Design the cover that wraps the front and flanks of a hotel robot's lower body. Suitcases and shoes will scuff it, and it is wiped daily with cleaner. It must slide off forwards for service.

Datum: the floor under the robot's middle, x forwards, y left.

- Behind it lie two chassis plates of 776 x 596 with corners of 98. The lower one's underside is at z = 35, the upper one's top at z = 200; a scanner looks out directly above.
- A rear cover of the same outline starts at x = -278.2 and goes backwards.
- In the front face sit a camera of 90 x 25 at y = 0, z = 120, and a lamp of 12 at y = -105, z = 150.
- There is also a stop button's cup at y = 100, z = 120. It is 70 across, with a flat 33.8 above its axis, and must not turn.
- The cover hangs under the upper plate on four tabs, at x = 170 on the flanks and y = ±75 in front. An M4 screw from above holds each, and comes out for service. The tabs are parts of their own, welded inside the cover later, as are the camera's bracket and two tongues that lap 12 into the rear cover.

Sixty a year.

Scuffs and daily cleaning would wear through paint, so the skirt is 1.5 mm stainless sheet. It is cut flat by laser with all its openings, then rolled at the two front corners.

The outline is 780 x 600 with corners of 100, which leaves 0.5 mm to the chassis plates. It runs from z = 35 to 200: level with the lower plate, and not into the scanner's view. The flanks end at x = -277.8, before the rear corners start to curve at -290. They stay parallel, so the skirt slides off forwards without hooking on anything, and 0.4 mm remains to the rear cover.

The camera's window is 98 x 27. The lamp has a hole of 12.3. The cup's opening is 70.4 across with a flat at 34, so the sheet itself holds the cup when someone twists the button free.

The model, in CadQuery:

```python
"""Front skirt."""

import math
import cadquery as cq

LENGTH, WIDTH, CORNER = 780, 600, 100
SKIRT_Z, SKIRT_T = 35, 1.5
DECK_TOP = 200
PANEL_Z = 120  # height of the stop button and the camera
STOP_Y = 100
CAMERA_WINDOW = (98, 27)
LAMP_AT, LAMP_D = (-105, 150), 12
SKIRT_SEAM_X, SKIRT_GAP = -278, 0.4  # by the rear corners: front and rear skirt each slide off for service
STOP_CUP = 70  # outside diameter
STOP_FLAT = 33.8  # holds the cup when the button is twisted free


def skirt_block(inset):
    """The space within the front skirt's outline, inset at the front and the sides."""
    rear = SKIRT_SEAM_X + SKIRT_GAP / 2
    return (
        cq.Workplane("XY", origin=(rear, 0, SKIRT_Z))
        .box(
            LENGTH / 2 - inset - rear,
            WIDTH - 2 * inset,
            DECK_TOP - SKIRT_Z,
            centered=(False, True, False),
        )
        .edges("|Z and >X")
        .fillet(CORNER - inset)
    )


def cup_opening(y, z, plane):
    radius = (STOP_CUP + 0.4) / 2
    flat = STOP_FLAT + 0.2
    half = math.sqrt(radius**2 - flat**2)
    return (
        plane.moveTo(y - half, z + flat)
        .threePointArc((y, z - radius), (y + half, z + flat))
        .close()
        .extrude(SKIRT_T)
    )


front = cq.Workplane("YZ", origin=(LENGTH / 2 - SKIRT_T, 0, 0))
camera_window = (
    front.center(0, PANEL_Z)
    .rect(*CAMERA_WINDOW)
    .extrude(SKIRT_T)
    .edges("|X")
    .fillet(10)
)
lamp_hole = front.pushPoints([LAMP_AT]).circle((LAMP_D + 0.3) / 2).extrude(SKIRT_T)

result = (
    skirt_block(0)
    .cut(skirt_block(SKIRT_T))
    .cut(camera_window)
    .cut(cup_opening(STOP_Y, PANEL_Z, front))
    .cut(lamp_hole)
)
```
